In a table tennis robot a servo tilts the throwing head through an intermediate shaft. This gear drives that shaft.

- Mate: an acetal gear on the servo, 36 teeth, module 1, 20° pressure angle, 6 mm wide, at 31 mm centre distance. Backlash of the pair 0.2 mm.
- Shaft: a seat of 5.5 mm diameter and 12 mm length, with a flat 1.8 mm from the axis. A shoulder ends the seat on one side, and a bearing boss stands 0.2 mm beyond it on the other.
- The mating teeth lie in the 6 mm next to the bearing boss.
- Torque: 0.65 N m when the servo stalls. Movement: up to 77° each way, reversing with every ball.
- The assembler must be able to see which teeth belong together. With the head level, the servo's gear lies 151° clockwise from the middle of the shaft's flat, seen from the shoulder.
- No grease; indoor use. 5,000 a year.

The centre distance fixes the tooth count: 2 x 31 - 36 = 26 teeth at module 1. At stall the teeth carry 0.65 / 0.013 = 50 N. By the Lewis formula that is 50 / (6 x 1 x 0.35) = 24 MPa, which PA6 bears. Nylon against acetal also runs well without grease. Injection moulding gives teeth, hub and D-bore in one shot.

The teeth are 6 mm wide, like the mate's, and each is thinned by 0.1 mm for its half of the backlash. Between rim and hub the gear is cored to a 3 mm web, so that it shrinks evenly and stays round.

The hub is 12 mm across and fills the 12 mm seat, so shoulder and boss keep the gear in place. The bore has 0.05 mm of play a side at the tooth end and opens with draft toward the other. A dot in the gear's face marks the tooth to mesh.

CAD program (CadQuery, mm):

```python
"""Shaft gear."""

import math
import cadquery as cq

RIB_DRAFT = 0.6
MODULE = 1
BACKLASH = 0.2
GEAR_W = 6
GEAR_WEB = 3
SHAFT_HUB = 12
HUB_LENGTH = 12
SHAFT_GEAR = 26
SHAFT_PINION = 18
SECTOR_TEETH = 60
MARK_D = 1.2
MARK_DEEP = 0.5
SHAFT_BEARING, WHEEL_BEARING = -66, -27  # directions in degrees: of this shaft from the head's tilt axis, and of the servo's gear from this shaft
SHAFT_SEAT = 5.5
SHAFT_FLAT = 1.8


def tan(angle):
    return math.tan(math.radians(angle))


def lean(height, draft=RIB_DRAFT):
    """How far a drafted face moves over that height."""
    return height * tan(draft)


def polar(radius, angle):
    return (radius * math.cos(math.radians(angle)), radius * math.sin(math.radians(angle)))


def meshed(turn, teeth, other, bearing):
    """How a gear stands that meshes with one at that turn."""
    return bearing + 180 + 180 / other - (turn - bearing) * teeth / other


SHAFT_TURN = meshed(SHAFT_BEARING, SECTOR_TEETH, SHAFT_PINION, SHAFT_BEARING)


def half_tooth(teeth, r):
    """Half the angle that an involute tooth fills at that radius."""
    pitch = MODULE * teeth / 2
    involute = lambda radius: math.tan(a := math.acos(min(pitch * math.cos(math.radians(20)) / radius, 1))) - a
    return math.degrees((math.pi * MODULE / 2 - BACKLASH / 2) / (2 * pitch) + involute(pitch) - involute(r))


def gear(teeth, width):
    """An involute spur gear with a tooth on +x."""
    pitch = MODULE * teeth / 2
    base, root, tip = pitch * math.cos(math.radians(20)), pitch - 1.25 * MODULE, pitch + MODULE
    low, step = max(base, root), 360 / teeth
    middle = 0.6 * low + 0.4 * tip
    spot = lambda k, r, side: polar(r, k * step + side * half_tooth(teeth, r))
    outline = cq.Workplane("XY").moveTo(*spot(0, root, -1))
    for k in range(teeth):
        if k > 0:
            outline = outline.lineTo(*spot(k, root, -1))
        if root < low:
            outline = outline.lineTo(*spot(k, low, -1))
        outline = (
            outline.threePointArc(spot(k, middle, -1), spot(k, tip, -1))
            .lineTo(*spot(k, tip, 1))
            .threePointArc(spot(k, middle, 1), spot(k, low, 1))
        )
        if root < low:
            outline = outline.lineTo(*spot(k, root, 1))
    return outline.close().extrude(width)


def timing_mark(teeth, bearing, face, depth):
    """A dot at the mesh: the dots of a pair face each other when the axis and its servo stand in the middle."""
    spot = polar(MODULE * (teeth / 2 - 1.25) - MARK_D / 2 - 0.5, bearing)
    return cq.Workplane("XY").workplane(offset=face).center(*spot).circle(MARK_D / 2).extrude(depth)


def flatted(d, flat, z):
    """A round section with a flat toward +x."""
    half = math.sqrt((d / 2) ** 2 - flat**2)
    return (
        cq.Workplane("XY", origin=(0, 0, z))
        .moveTo(flat, -half)
        .lineTo(flat, half)
        .threePointArc((-d / 2, 0), (flat, -half))
        .close()
        .val()
    )


def flatted_bore(d, flat, floor, mouth):
    """A drafted bore along z for a shaft with a flat."""
    play = lambda z: 0.05 + lean(z - floor)
    sections = [flatted(d + 2 * play(z), flat + play(z), z) for z in (floor, mouth)]
    return cq.Workplane(obj=cq.Solid.makeLoft(sections, True))


def spur(teeth, width, hub, length):
    """A moulded spur gear, cored between hub and rim."""
    body = gear(teeth, width)
    web = cq.Workplane("XY").workplane(offset=GEAR_WEB)
    rim = MODULE * teeth / 2 - 3.6
    if rim > hub / 2 + 2:
        body = body.cut(web.circle(rim).extrude(width - GEAR_WEB, taper=-RIB_DRAFT))
    height = length - GEAR_WEB
    boss = (
        cq.Workplane("XY")
        .workplane(offset=GEAR_WEB)
        .circle(hub / 2 + lean(height))
        .extrude(height, taper=RIB_DRAFT)
    )
    return body.union(boss)


teeth = SHAFT_GEAR
width = GEAR_W
bearing = WHEEL_BEARING

result = (
    spur(teeth, width, SHAFT_HUB, HUB_LENGTH)
    .cut(timing_mark(teeth, bearing - SHAFT_TURN, width, -MARK_DEEP))
    .cut(flatted_bore(SHAFT_SEAT, SHAFT_FLAT, 0, HUB_LENGTH))
)
```
